Fixtures for one family of parts are built on a removable plate that lies on a drilling bench.

Datum: front left corner, top face; x right, y back, in mm.
- Drills come down along y 392, with 1,990 N each.
- A fence stands with its face at y 442; M8 screws at y 472, x 96, 471, 652, 836 and 1,197.
- An end fence, 50 wide, covers the left edge; M6 screws at x 25, y 60 and 310. Its end block has another at y 462.
- A renewable wooden strip, 933.5 x 74.5 x 10 with 7 mm corner radii, lies flush, centred at (517, 404.5). M4 screws at (170, 429) and (850, 429).
- Clamps press at the left and right ends, 2 kN each; jack screws press on the long fence and the end block with 1.9 kN each.
- Column bases leave 1,689 between them. On the left, the 25 mm high block under the stop button reaches to x -3, at y 20 to 120.
- Two locating blocks on the bench, each 100 long, stop the front edge at x 282 and 1,446.
- Cutting oil, chips, frequent removal. Ten a year.

Phenolic laminate resists oil, stays flat and holds a cut thread, so every fixture screws straight into it. Steel of this size would weigh about 140 kg and could not be changed by hand.

The thickness is 19 mm. Below the 10 mm recess 9 mm remain for the threads of the strip's M4 screws. The fence's M8 threads run through the full thickness. The bench supports the plate from below, so it needs little stiffness of its own.

The plate is 1,648 mm long, which leaves about 20 mm to each column base and 3 mm to the block under the stop button, and 572 mm deep. The locating blocks set its place in y, but they leave it about 24 mm of play in x, between the stop button's block and the right column base, and the holes in the work would shift with it at each change. The bench's designer is therefore asked for a steel stop, 25 x 50 mm and 25 high, screwed down with its face at x 0 and y 300 to 350, where the bench is free between the left clamp and the column base. The plate's left edge is straight there, and is pushed against the stop before the clamps are closed. The recess is 934 x 75 mm, so the strip drops in with 0.5 mm of play. Its 7 mm corners suit a router cutter. Outline and recess are routed from sheet, and the holes are then drilled and tapped in a jig.

The model, in CadQuery:

```python
"""Work plate. z = 0 is its underside; the datum, the front left corner of its top face, lies at x -824, y -462, z 19."""

import cadquery as cq

PLATE_L, PLATE_T, PLATE_FRONT, PLATE_BACK = 1648, 19, -462, 110
FENCE_X = -774
FENCE_Y = -20
FENCE_W = 60
STOP_XS = (-728, -353, -172, 12, 373)
STRIP_L, STRIP_W, STRIP_T, STRIP_R = 934, 75, 10, 7  # it lies flush in the work plate
STRIP_SCREWS, STRIP_SCREW_Y = (120, 800), FENCE_Y - 13  # by the fence, where no drill comes
END_FENCE_W = 50
END_FENCE_SCREWS = (60, 310)

FENCE_MID = FENCE_Y + FENCE_W / 2
STRIP_MID = (FENCE_X + STRIP_L / 2, FENCE_Y - STRIP_W / 2)
END_FENCE_X = (END_FENCE_W - PLATE_L) / 2
STRIP_SPOTS = [(FENCE_X + x, STRIP_SCREW_Y) for x in STRIP_SCREWS]
END_SPOTS = [(END_FENCE_X, PLATE_FRONT + y) for y in END_FENCE_SCREWS]
END_BLOCK_SPOT = (END_FENCE_X, FENCE_Y + 20)

strip_pocket = (
    cq.Workplane("XY", origin=(*STRIP_MID, PLATE_T - STRIP_T))
    .rect(STRIP_L, STRIP_W)
    .extrude(STRIP_T)
    .edges("|Z")
    .fillet(STRIP_R)
)

work = (
    cq.Workplane("XY", origin=(0, (PLATE_FRONT + PLATE_BACK) / 2, 0))
    .box(PLATE_L, PLATE_BACK - PLATE_FRONT, PLATE_T, centered=(True, True, False))
    .cut(strip_pocket)
)

# tapped holes M8, M6 and M4, each with a 0.3 chamfer at its mouth
work = (
    work.faces(">Z")
    .workplane(origin=(0, 0, 0))
    .pushPoints([(x, FENCE_MID) for x in STOP_XS])
    .cskHole(8, 8 + 0.6, 90)
    .faces(">Z")
    .workplane(origin=(0, 0, 0))
    .pushPoints([*END_SPOTS, END_BLOCK_SPOT])
    .cskHole(6, 6 + 0.6, 90)
    .faces(">Z")
    .workplane(offset=-STRIP_T, origin=(0, 0, 0))
    .pushPoints(STRIP_SPOTS)
    .cskHole(4, 4 + 0.6, 90)
)

result = work
```
